Outer half of a toy robot's left boot, from knee to toe. Datum: the floor under the knee axis, in the plane between the halves. Places are (back, up), levels outward, in mm.

- Thigh: 7.8 boss at (0, 91); its lug, 9.7 in radius, starts at 10.2 and leaves a radius of 10.1. It swings 12° each way.
- Link pin: 4 × 16, at (16, 91), held by this half, loaded 28 N. Its link is 5 thick, centred on the plane.
- Tyres: 26 × 7, at (−21, 13) and (13, 13); their gears, 18.3 across, reach 7.5.
- Rollers: 9 × 8 with 2.4 stubs, at (−40.5, 5.5) and (31.8, 5.2).
- Gearbox: reaches 17.3 outward, 65 up. It hangs by 2 mm ears, centred on the plane, with 5.3 holes at (−44, 14) and (31.5, 20.5).
- Inner half: screws there, and at (−14, 50.5) and (2, 74).
- Two 0.9 leads pass (7.6, 82), where the inner half has a rib that ends 0.375 short of the plane.

The sole clears a 2 mm mat. 60,000 yearly.

Everything in the boot is laid into this half before the other closes it, so this half carries the posts and the pressed pin. It is one ABS moulding with 1.5 mm walls.

Four posts, 5.2 mm across, take 2.6 mm screws. The two at toe and heel stand 1.8 mm past the plane, 1 mm more than the others, because they also pass through the gearbox's ears and locate it. Ribs beside them give the ears a shoulder.

The link pin is pressed into a 3.97 mm hole that ends 8.2 mm outward, in a boss 8.6 mm across. The knee is a tongue reaching 10 mm outward with a radius of about 9.5 mm, bored to run on the thigh's boss with 0.15 mm of play.

The sole lies 2.3 mm above the floor. Its wheel openings leave 0.7 mm round the tyres, and they lean 3° where the mould's steel meets. A rib in the shin pinches the two leads so that a tug does not reach the motor. The ankle disc is ornament.

The part in build123d (millimetres):

```python
"""Left boot outer."""

import math
from functools import cache
from typing import NamedTuple
from build123d import *

CUT = Mode.SUBTRACT
THIN = 1.5  # armour and limbs
DRAFT = 1
PIN_DRAFT = 0.6
SHUT_OFF = 3  # at openings where the core shuts on the cavity
PLAY = 0.2  # between moulded pieces that move
SADDLE_PLAY = 0.3  # in bearings that two shells close
CLOSE = 0.08  # on steel pins
EASY = 0.15  # in the greased, moulded bearing of the knee
SNUG = 0.05  # between pieces that only locate each other
FIRM = 0.03  # press fits in ABS and filled nylon
LEAD_IN = 0.4
FAR = 60  # reaches past any wall
KNEE_Z = 91
THIGH_SEAM, THIGH_LEAN = -0.6, 3.2  # the seam at the knee, and how it leans inward
THIGH_BACK = 21.6
KNEE_R, LUG_OUTER, LUG_INNER, TONGUE = 9.5, 18.4, 19.6, 10
SHIN = ([(30, 20.2, -15.5, 25, 7, 6), (42, 20.6, -17.8, 25.5, 7.5, 6), (53, 20.5, -19.8, 25, 7.5, 6.5), (63, 19.2, -20.2, 24.8, 6.5, 6.5), (71, 17.7, -21.4, 24.4, 5, 6), (77.3, 17, -23.5, 24.1, 4, 5)],
        [(81.3, 16.9, -15.8, 23.3, 3.5, 4)], [(84, 14.3, -10.3, THIGH_BACK + 0.4, 2.6, 3)])
SHIN_SWELL = 0.05  # the inner half is so much wider
SOLE_Z = 2.3  # it passes over the edge of a 2 mm mat
FOOT = ([(SOLE_Z, 18.6, -48, 37.5, 10, 15), (10.2, 23.6, -54.5, 40, 9.5, 16)], [(20.2, 23.1, -52.6, 39, 9.5, 16)],
        [(29, 21.6, -43.5, 35.5, 8.5, 15), (35, 18.8, -33, 31, 7, 12), (39.3, 13.5, -20, 23, 5, 8)])
FOOT_FLARE, FOOT_TAPER = 0.09, 0.12  # the outer half is so much wider, the heel so much narrower
INSTEP = ([(29, 12, -39, -8, 2.6, 3), (35.6, 10.2, -35.8, -8, 2.6, 3)], [(43.4, 8.8, -20.8, -8, 2.6, 3)])
TOE_CAP = ((-60, 42), (-31, 18), (-27, 21.6), (45, 21.6), (45, 11.6), (-60, 11.6))  # raised toe cap and welt, from the side
TOE_CAP_RISE = 0.6
ANKLE_AT, ANKLE_R, ANKLE_OUT = (2, 40), 12.3, 24.3


class Screw(NamedTuple):
    d: float
    length: float
    head: float
    height: float
    pilot: float
    post: float
    well: float
    boss: float
    seat: float


BIG = Screw(2.6, 8, 4.9, 2.16, 2.05, 5.2, 5.4, 7.8, 1.6)
SPIGOT = 0.8  # a post's tip enters the other half's boss so far
PILOT_DEPTH = 7  # a core pin is so many diameters long at most
PINCH = 0.15  # a cable clamp is so much narrower than its leads
LINK_Y = 16
LINK_PIN = 4
LINK_WIDE = 5
PIN_LENGTH = 16
THIGH_SCREW = (-3, 119)
SHIN_SCREWS, GEARBOX_EARS = [(-14, 50.5), (2, 74)], [(-44, 14), (31.5, 20.5)]
TOE_SLOT = 0.25  # each way, for the shrinkage between toe and knee
KNEE_BOSS = 4
LINK_NOTCH = LINK_WIDE / 2 + 0.4
LEAD, LEAD_CLAMP = 0.9, (7.6, 81.8)  # the motor leads, and where the boot grips them
ROLLER_D, ROLLER_WIDE, ROLLER_STUB = 9, 8, 2.4
ROLLERS = [(-40.5, ROLLER_D / 2 + 1), (31.8, ROLLER_D / 2 + 0.7)]  # clear of the floor by more than the boot can pitch, so that the tyres carry the weight
MODULE = 0.5
PINION, WHEEL, IDLER, FINAL = 10, 38, 38, 34
TYRE_D = 26
WHEELBASE = 34
DRIVE_Y = -4
TRAIN_LEAN = 16
STAGE = MODULE * (PINION + WHEEL) / 2
AXLES = [(DRIVE_Y + way * WHEELBASE / 2, TYRE_D / 2) for way in (-1, 1)]
IDLER_Z = TYRE_D / 2 + math.sqrt((MODULE * (IDLER + FINAL) / 2) ** 2 - (WHEELBASE / 2) ** 2)
IDLER_AT, SECOND_AT, FIRST_AT, MOTOR_AT = [(DRIVE_Y + k * STAGE * math.sin(math.radians(TRAIN_LEAN)), IDLER_Z + k * STAGE * math.cos(math.radians(TRAIN_LEAN))) for k in range(4)]
BOX_WALL = 1.2
BOX_SEAM = 1
BOX_ROOF = 14.9


def tan(degrees):
    return math.tan(math.radians(degrees))


def polar(centre, radius, degrees):
    return centre[0] + radius * math.cos(math.radians(degrees)), centre[1] + radius * math.sin(math.radians(degrees))


def spot(axis, at, level):
    """The point at that level along X, Y or Z; at gives the other two coordinates."""
    return Vector(*at[:"XYZ".index(axis)], level, *at["XYZ".index(axis):])


def oblong(x0, x1, y0, y1, radius=0):
    return [(x0, y0, radius), (x1, y0, radius), (x1, y1, radius), (x0, y1, radius)]


def outline(axis, points, level, grow=0):
    """A flat face across the axis, from its corners, grown all round."""
    turn = math.copysign(1, sum(a[0] * b[1] - a[1] * b[0] for a, b in zip(points, [*points[1:], points[0]])))
    flat, edges, ends = [Vector(*p[:2]) for p in points], [], []
    for k, p in enumerate(flat):
        a, b = (p - flat[k - 1]).normalized(), (flat[(k + 1) % len(flat)] - p).normalized()
        mitre = Vector(a.Y + b.Y, -a.X - b.X) * (turn / (1 + a.dot(b)))
        bend, corner = math.copysign(1, a.cross(b).Z * turn), p + mitre * grow
        radius = points[k][2] + bend * grow if points[k][2:] and points[k][2] else 0
        leg = radius * math.tan(math.acos(a.dot(b)) / 2)
        crown = corner - mitre * (bend * radius * (1 - 1 / mitre.length))
        ends.append([spot(axis, (q.X, q.Y), level) for q in (corner - a * leg, crown, corner + b * leg)])
    for before, (first, crown, last) in zip([ends[-1], *ends], ends):
        edges.append(Edge.make_line(before[2], first))
        if (last - first).length > 1e-6:
            edges.append(Edge.make_three_point_arc(first, crown, last))
    return Face(Wire(edges))


def prism(axis, points, root, tip, draft=DRAFT, grow=0):
    """An outline at the tip, drawn along the axis and widening toward the root."""
    top = outline(axis, points, tip, grow)
    if not draft:
        return Solid.extrude(top, spot(axis, (0, 0), root - tip))
    return Solid.make_loft([outline(axis, points, root, grow + abs(tip - root) * tan(draft)).outer_wire(), top.outer_wire()], ruled=True)


def rib(axis, points, root, tip):
    return prism(axis, points, root, tip, PIN_DRAFT)


def peg(axis, at, d, root, tip, draft=PIN_DRAFT):
    """A round pin along the axis, d across at its tip and thicker toward its root."""
    plane, length = Plane(spot(axis, at, root), z_dir=spot(axis, (0, 0), tip - root)), abs(tip - root)
    return Solid.make_cone(d / 2 + length * tan(draft), d / 2, length, plane) if draft else Solid.make_cylinder(d / 2, length, plane)


def bore(axis, at, d, start, end):
    return peg(axis, at, d, start, end, 0)


def turned(axis, at, profile):
    """A solid of revolution from (level, radius) points, closed along the axis."""
    points = [(profile[0][0], 0)] * bool(profile[0][1]) + list(profile) + [(profile[-1][0], 0)] * bool(profile[-1][1])
    face = Face(Wire.make_polygon([spot(axis, polar(at, r, 250), level) for level, r in points]))
    return Solid.revolve(face, 360, Axis(spot(axis, at, 0), spot(axis, (0, 0), 1)))


def countersink(axis, at, d, mouth, way, size=LEAD_IN):
    """The chamfer at the mouth of a hole that runs in toward way."""
    return turned(axis, at, [(mouth - way / 2, d / 2 + size), (mouth, d / 2 + size), (mouth + way * (size + d / 4), d / 4)])


def slab(axis, start, end):
    """All that lies between two levels."""
    return prism(axis, oblong(-400, 400, -400, 400), start, end, 0)


def join(first, *others):
    return first.fuse(*others)


def creases(shape, way, least=30):
    """The edges where a shape's faces turn by more than an angle: its ridges (way 1), or its inside corners (way -1)."""
    sides, found = {}, ShapeList()
    for face in shape.faces():
        for edge in face.edges():
            sides.setdefault(edge, []).append(face)
    for edge, faces in sides.items():
        first, second = faces[0].normal_at(edge @ 0.5), faces[-1].normal_at(edge @ 0.5)
        if first.get_angle(second) > least and way * first.cross(second).dot(edge % 0.5) > 0:
            found.append(edge)
    return found


def section(z, out, lo, hi, off_out, off_edge, crown=0.06, bulge=0.5, soft=0.3, taper=0):
    """Corners and control points of a half section that stands out along X: crowned edges, bevelled or rounded corners, a bulging side."""
    reach = out - off_out + 1
    lead, corner, side, middle = Vector(reach / 2 - 1, reach / 2 * tan(2)), Vector(reach - 1, reach * crown), Vector(out - bulge, off_edge), Vector(out + bulge, (hi - lo) / 2)
    way, back = corner - lead, side - middle
    tip = corner + way * ((side - corner).cross(back).Z / way.cross(back).Z)
    half = [Vector(-1, 0), lead, corner, (corner + side) * ((1 - soft) / 2) + tip * soft, side]
    middle -= Vector(taper * (middle.X + 1) / 2, 0)
    return [Vector(p.X, lo + p.Y, z) for p in (*half, middle)] + [Vector(p.X - taper * (p.X + 1), hi - p.Y, z) for p in reversed(half)]


def inset(rings, wall):
    """The rings moved inward by a wall's thickness, square to every facet that meets at a point."""
    last, caps = len(rings) - 1, [Vector(tan(DRAFT), 0, way).normalized() for way in (-1, 1)]
    facet = lambda i, j: (rings[i][j + 1] - rings[i + 1][j]).cross(rings[i + 1][j + 1] - rings[i][j]).normalized()
    moved = []
    for i, ring in enumerate(rings):
        moved.append([])
        for j, point in enumerate(ring):
            normals, shift = [facet(a, b) for a in (i - 1, i) for b in (j - 1, j) if 0 <= a < last and 0 <= b < len(ring) - 1], Vector()
            for _ in range(10):
                shift -= sum((n * (wall + n.dot(shift)) for n in normals), Vector()) / len(normals)
                if j in (0, len(ring) - 1):
                    shift = Vector(0, shift.Y, shift.Z)
                if i in (0, last):
                    cap = caps[i == last]
                    shift -= Vector(0, 0, (wall + cap.dot(shift)) / cap.Z)
            moved[-1].append(point + shift)
    return moved


def hull(runs, facing, wall=0, shape=section, seam=lambda z: 0, **style):
    """Half of a shell's body, lofted through its rows and reaching 1 past the seam; with a wall, the room inside it."""
    rings, way = [shape(*row, **style) for run in runs for row in run], int(facing[0] + "1")
    rings = [[p + Vector(way * seam(p.Z), 0) for p in ring] for ring in rings]
    for k, lift in ((0, tan(DRAFT)), (-1, -tan(DRAFT))):
        rings[k] = [p + Vector(0, 0, lift * (p.X - rings[k][0].X - 1)) for p in rings[k]]
    place = (lambda p: Vector(way * p.X, p.Y, p.Z)) if facing[1] == "X" else (lambda p: Vector(p.Y, way * p.X, p.Z))
    rings = [[place(p) for p in ring] for ring in (inset(rings, wall) if wall else rings)]
    wires = [Wire([*(Edge.make_bezier(*r[j:j + 3]) for j in range(0, len(r) - 1, 2)), Edge.make_line(r[-1], r[0])]) for r in rings]
    faces, start = [Face(wires[0]), Face(wires[-1])], 0
    for count in range(len(runs)):
        end = sum(map(len, runs[:count + 1])) - 1
        faces += Shell.make_loft(wires[start:end + 1]).faces()
        start = end
    return Solid(Shell(faces))


def thigh_seam(z):
    return THIGH_SEAM - (z - KNEE_Z) * tan(THIGH_LEAN)


@cache
def foot_loft(way, wall=0):
    rows = [[(z, out * (1 + FOOT_FLARE * (way > 0)), *rest) for z, out, *rest in run] for run in FOOT]
    return hull(rows, "+X" if way > 0 else "-X", wall, crown=0.17, bulge=0.3, soft=0.95, taper=FOOT_TAPER)


@cache
def boot_body(way, wall=0):
    facing, out, r = "+X" if way > 0 else "-X", ANKLE_OUT - wall, ANKLE_R - wall
    rows = [[(z, half * (1 + SHIN_SWELL * (way < 0)), *rest) for z, half, *rest in run] for run in SHIN]
    shin = hull(rows, facing, wall, crown=0.07, bulge=0.7, soft=0.35) - peg("X", (0, KNEE_Z), 2 * (KNEE_R + 0.5 + wall), way * 25, way * (TONGUE - 0.5 - wall), DRAFT)
    ankle = turned("X", ANKLE_AT, [(way * x, radius) for x, radius in ((14, r + 0.8), (out - 1.6, r), (out, r - 1.5))])
    tongue = prism("X", [(-KNEE_R, 78), (THIGH_BACK, 78), (THIGH_BACK, 97, 5.5), (4.5, KNEE_Z + KNEE_R, 8), (-KNEE_R, KNEE_Z + KNEE_R, KNEE_R - 0.2)], -way, way * (TONGUE - wall), grow=-wall)
    parts = [shin, hull(INSTEP, facing, wall, crown=0.05, bulge=0.1), ankle, tongue]
    if not wall:
        parts.append(foot_loft(way, -TOE_CAP_RISE) & prism("X", TOE_CAP, -2 * way, way * 30, 2))
    return join(foot_loft(way, wall), *parts)


def hollow(room, *standing):
    """Hollows the piece that is being built; bosses and ribs stay standing in the room."""
    add(room.cut(*standing) if standing else room, mode=CUT)


def eased(room, radius, **spans):
    """A shell's room with its corners rounded, between two levels along each of the axes named."""
    corners = creases(room, 1, 55)
    for axis, levels in spans.items():
        corners = corners.filter_by_position(getattr(Axis, axis), *sorted(levels))
    return room.fillet(radius, corners)


def rooted(room, radius, *standing):
    """The room that bosses and ribs leave, with the corners at their roots rounded."""
    left = room.cut(*standing)
    return left.fillet(radius, [edge for edge in creases(left, 1, 25) if any(part.distance_to(edge @ 0.5) < 0.001 for part in standing)])


def depth(body, axis, at, way):
    """The level at which a line along the axis leaves the body."""
    line, k = Axis(spot(axis, at, 0), spot(axis, (0, 0), 1)), "XYZ".index(axis)
    return way * max(way * tuple(p)[k] for p, _ in body.find_intersection_points(line))


def post(axis, at, screw, seam, way, d=None):
    """The boss that a screw bites in, standing on the wall toward way."""
    return peg(axis, at, d or screw.post, seam + way * FAR / 2, seam)


def well_boss(axis, at, screw, seam, way):
    return post(axis, at, screw, seam, way, screw.boss)


def pilot(axis, at, screw, mouth, floor):
    way, deep = math.copysign(1, floor - mouth), min(abs(floor - mouth), PILOT_DEPTH * screw.pilot)
    add(turned(axis, at, [(mouth - way, screw.d / 2), (mouth, screw.d / 2), (mouth + way * 0.4, screw.pilot / 2), (mouth + way * deep, screw.pilot / 2 - deep * tan(PIN_DRAFT))]), mode=CUT)


def spigot(axis, at, screw, seam, way, room, length=SPIGOT):
    """A post's tip, which pilots in the other half, and its hole, cored toward the wall as deep as PILOT_DEPTH allows."""
    add(turned(axis, at, [(seam, screw.post / 2), (seam - way * (length - 0.25), screw.post / 2 - 0.02), (seam - way * length, screw.post / 2 - 0.27)]))
    pilot(axis, at, screw, seam - way * length, depth(room, axis, at, way))


def seat_level(screw, seam, way):
    return seam + way * (SPIGOT + screw.seat)


def well(axis, at, screw, seam, way, room=SNUG):
    """The well for a screw's head, open toward way, with the socket for the other half's post."""
    r, hole, seat = screw.post / 2 + room, screw.d / 2 + 0.15, seat_level(screw, seam, way)
    add(turned(axis, at, [(seam - way, r + 0.03), (seam + way * SPIGOT, r), (seam + way * SPIGOT, hole), (seat, hole), (seat, screw.well / 2),
                          (seat + way * FAR / 2, screw.well / 2 + FAR / 2 * tan(PIN_DRAFT))]), mode=CUT)


def thigh_screws():
    """Each screw's place, and the level at which its two bosses meet."""
    return [(at, thigh_seam(at[1]) + 0.3) for at in (THIGH_SCREW, (0, KNEE_Z))]


def knee_post(way, grow=0):
    """Half of the knee's pivot; grown, its bore in the boot."""
    return peg("X", (0, KNEE_Z), BIG.boss + grow, way * ((LUG_OUTER if way > 0 else LUG_INNER) - 1), thigh_screws()[1][1])


def boot_slots(way):
    """Openings at the seam: for link and wires in the tongue, for wheels and rollers in the sole."""
    slots = [prism("X", oblong(-3, 25, KNEE_Z + 3.9, KNEE_Z + 12), -way, way * LINK_NOTCH, SHUT_OFF)]
    for at in AXLES:
        slots += [peg("X", at, TYRE_D + 1.4, -way, way * 4.9, SHUT_OFF), peg("X", at, MODULE * (FINAL + 4), -way, way * 8.2, 2)]
    return slots + [peg("X", at, ROLLER_D + 1.2, -way, way * (ROLLER_WIDE / 2 + PLAY), SHUT_OFF) for at in ROLLERS]


def boot_screws():
    return [(at, 0) for at in SHIN_SCREWS] + [(at, -BOX_SEAM) for at in GEARBOX_EARS]


def toe_slot():
    """The socket of the toe's post, drawn out along its line to the link pin."""
    (y, z), wide = GEARBOX_EARS[0], BIG.post + 2 * SNUG
    with BuildPart() as slot:
        with BuildSketch(Plane.YZ), Locations((y, z)):
            SlotOverall(wide + 2 * TOE_SLOT, wide, rotation=math.degrees(math.atan2(KNEE_Z - z, LINK_Y - y)))
        extrude(amount=-BOX_SEAM - SPIGOT)
    return slot.part


way = 1

room, knee, pin, cheek = boot_body(way, THIN), (0, KNEE_Z), (LINK_Y, KNEE_Z), way * (LINK_WIDE / 2 + PLAY)
screws, (y, z) = boot_screws(), LEAD_CLAMP
rounded = eased(eased(room, THIN / 2, X=(0, way * FAR), Z=(0, SOLE_Z + 2 * THIN)), THIN / 2, X=(way * KNEE_BOSS, way * TONGUE), Z=(KNEE_Z - KNEE_BOSS, KNEE_Z + KNEE_R))
standing = [peg("X", pin, LINK_PIN + 4.6, way * 12, cheek),
            rib("X", oblong(y - 2.3, y + 2.3, z - 0.6, z + 0.6), way * 20, way * (LEAD - PINCH) / 2), *(peg("X", at, ROLLER_STUB + 2.8, way * 30, 0) for at in ROLLERS)]
if way > 0:
    standing += [post("X", at, BIG, 0, 1) for at, _ in screws]
    standing += [rib("X", oblong(y - 0.6, y + 0.6, z - 3.9, z + 3.9), 30, BOX_SEAM) for y, z in GEARBOX_EARS]  # shoulders for the gearbox's ears
else:
    standing += [well_boss("X", at, BIG, seam, -1) for at, seam in screws]
with BuildPart() as boot:
    add(boot_body(way) & slab("X", 0, way * FAR))
    hollow(rooted(rounded, THIN / 2, peg("X", knee, BIG.boss + 3.2, way * 12, way * KNEE_BOSS)), *standing)
    add([*boot_slots(way), peg("X", SECOND_AT, TYRE_D, 0, way * (BOX_ROOF + BOX_WALL + PLAY))], mode=CUT)  # the last clears the gearbox
    add([knee_post(way, EASY), countersink("X", knee, BIG.boss + 0.3, way * TONGUE, -way)], mode=CUT)
    add([bore("X", pin, LINK_PIN - FIRM if way > 0 else LINK_PIN + CLOSE, 0, way * (PIN_LENGTH / 2 + PLAY)), countersink("X", pin, LINK_PIN, cheek, way)], mode=CUT)
    add([peg("X", at, ROLLER_STUB + SNUG, 0, way * 11) for at in ROLLERS], mode=CUT)
    for at, seam in screws:
        if way > 0:
            spigot("X", at, BIG, 0, 1, room, SPIGOT - seam)
        else:
            well("X", at, BIG, seam, -1, -SNUG if at == GEARBOX_EARS[0] else SADDLE_PLAY / 2)
    if way < 0:
        add(toe_slot(), mode=CUT)
    out = way * ANKLE_OUT
    add(peg("X", ANKLE_AT, 17, out + way, out - way * 0.5, 10) - peg("X", ANKLE_AT, 14.6, out - way, out + way * 2, 10), mode=CUT)
    if way > 0:
        notch = prism("X", oblong(-0.5, 0.5, ANKLE_R - 1.9, ANKLE_R + 2), ANKLE_OUT + 1, ANKLE_OUT - 0.9, 5)
        add([Pos(0, *ANKLE_AT) * Rot(22.5 + 45 * k, 0, 0) * notch for k in range(8)], mode=CUT)

result = boot.part
```
